- A toy drone's motor hangs below its arm. This part covers the motor's lower end and takes the floor when the craft lands tilted.
- Datum: motor axis and the lower face of the motor's cup, z up, x outboard.
- Cup face: a ring, 7.34 mm inside and 8.95 mm outside, with gaps 1.6 mm wide on the −x side and 4 mm wide on the +x side.
- Motor: can 7.0 mm down to z −10.5, then a plastic brush cap of 6.0 mm to z −12, which must not be struck.
- Two 0.6 mm leads leave the cap on the −x side and rise along the can into the cup.
- Screw boss: 3.0 mm across, at x 12.65, face at z 0, for a 1.4 × 5 mm tapping screw.
- A spinning shaft head at x 5.55 comes down to z 0.45.
- With the craft level on its legs the floor is at z −15, and this part must stay clear of it.
- Load: 10 N at the lower end, from below or aslant.
- 400,000 a year; straight-opening moulds.

The floor's push must reach the cup and not the brush cap. So the foot is a cup itself: its rim stands against the motor cup's face and carries the 10 N over about 15 mm², only 0.7 MPa. Inside, a step lies 0.2 mm under the can's shoulder while the floor lies 0.4 mm under the brush cap. If the foot is driven up, the steel can meets it first. A push from the side goes into the can too, which has 0.08 mm of clearance at the step.

Polypropylene dents and recovers where a stiffer plastic could crack. Walls are about 0.8 mm, and the bottom edge is rounded by 1 mm so that it slides on a floor. It ends at z −13.2, 1.8 mm clear when the craft stands level.

A groove on the inboard side, 1.9 mm wide at the top, takes both leads. An ear 0.8 mm thick runs under the shaft to the screw, stiffened by a web below. Everything opens upward, along the pull. The ear's edge and its screw hole are straight, which does no harm at 0.8 mm deep. The web is up to 3.6 mm deep, where parallel sides would drag in the mould. So they taper by 1° each, from 0.79 mm under the ear to 0.66 mm at the web's deepest edge.

The part in CadQuery (millimetres):

```python
"""Foot."""

import math
import cadquery as cq

DRAFT = 1
CLEAR_D = 1.7
BOSS_D = 3
FRAME_PART_Z = 23
MODULE = 0.3
PINION_TEETH = 11
GEAR_TEETH = 26
CENTRES = MODULE * (PINION_TEETH + GEAR_TEETH) / 2
CUP_BOTTOM_Z = 15
FOOT_BOSS_X = 7.1
FOOT_T = 0.8
MOTOR_D = 7
MOTOR_L = 20
MOTOR_CAP_L = 1.5
MOTOR_BOTTOM_Z = FRAME_PART_Z - MOTOR_L
FOOT_R, FOOT_STEP_Z, FOOT_Z = MOTOR_D / 2 + 0.08, MOTOR_BOTTOM_Z + MOTOR_CAP_L - 0.2, 1.8


def tan(angle):
    return math.tan(math.radians(angle))


def level(z):
    return cq.Workplane("XY", origin=(0, 0, z))


def oblong(length, width, radius=0):
    """A rectangle, its corners rounded."""
    sketch = cq.Sketch().rect(length, width)
    if radius:
        sketch = sketch.vertices().fillet(radius).reset()
    return sketch


def drafted(x0, x1, y0, y1, z, amount, draft, radius=0):
    """A level oblong drawn up, or down if amount is negative, narrowing by the draft."""
    inset = abs(amount) * tan(draft)
    wide = oblong(x1 - x0, y1 - y0, radius)
    narrow = oblong(x1 - x0 - 2 * inset, y1 - y0 - 2 * inset, radius - inset if radius else 0)
    return (
        cq.Workplane("XY", origin=((x0 + x1) / 2, (y0 + y1) / 2, z))
        .placeSketch(wide, narrow.moved(cq.Location(cq.Vector(0, 0, amount))))
        .loft(ruled=True)
    )


def turned(profile):
    """A profile of (radius, height) swept about Z."""
    return cq.Workplane("XZ").polyline(profile).close().revolve(360, (0, 0, 0), (0, 1, 0))


def foot_room():
    """The motor's seat in the foot, and the groove for its leads."""
    floor = FOOT_Z + FOOT_T
    seat = turned([(0, floor), (2.9, floor), (3.12, MOTOR_BOTTOM_Z - 0.1), (3.15, FOOT_STEP_Z), (FOOT_R, FOOT_STEP_Z), (FOOT_R + 0.12, CUP_BOTTOM_Z), (0, CUP_BOTTOM_Z)])
    groove = drafted(-FOOT_R - 0.95, -2, -0.95, 0.95, CUP_BOTTOM_Z, floor + 0.1 - CUP_BOTTOM_Z, DRAFT)
    return seat.union(groove).translate((-CENTRES, 0, 0))


def make_foot():
    """Covers the motor's lower end and its leads, and props a tilted craft. Drawn about the spinning shaft's axis, 5.55 outboard of the motor's, with the level craft's floor at z = 0 and the cup's face at z = 15."""
    top, step, room = CUP_BOTTOM_Z, FOOT_STEP_Z, FOOT_R
    boss = level(top).center(FOOT_BOSS_X, 0).circle(BOSS_D / 2 + 0.3).extrude(-FOOT_T)
    ear = (
        level(top)
        .polyline([(-CENTRES, -3.6), (FOOT_BOSS_X, -BOSS_D / 2 - 0.3), (FOOT_BOSS_X, BOSS_D / 2 + 0.3), (-CENTRES, 3.6)])
        .close()
        .extrude(-FOOT_T)
    )
    # the web under the ear, its sides drafted
    web = (
        cq.Workplane("XZ")
        .polyline([(-2, top - 0.4), (-2, top - 5), (FOOT_BOSS_X - 2.8, top - 1), (FOOT_BOSS_X - 2.8, top - 0.4)])
        .close()
        .extrude(FOOT_T, both=True)
        .intersect(drafted(-3, FOOT_BOSS_X, -FOOT_T / 2, FOOT_T / 2, top - 0.4, -5, DRAFT))
    )
    cup = (
        turned([(0, FOOT_Z), (3.9, FOOT_Z), (3.95, step - 1.4), (room + FOOT_T, step - 0.6), (room + FOOT_T + 0.15, top), (0, top)])
        .faces("<Z")
        .edges()
        .fillet(1)
        .translate((-CENTRES, 0, 0))
    )
    leads = drafted(-room - 1.75, -2, -1.75, 1.75, top, FOOT_Z + 0.1 - top, DRAFT, 0.8).translate((-CENTRES, 0, 0))
    hole = level(top).center(FOOT_BOSS_X, 0).circle(CLEAR_D / 2).extrude(-FOOT_T)
    return ear.union(boss).union(web).union(cup).union(leads).cut(foot_room()).cut(hole)


result = make_foot()
```
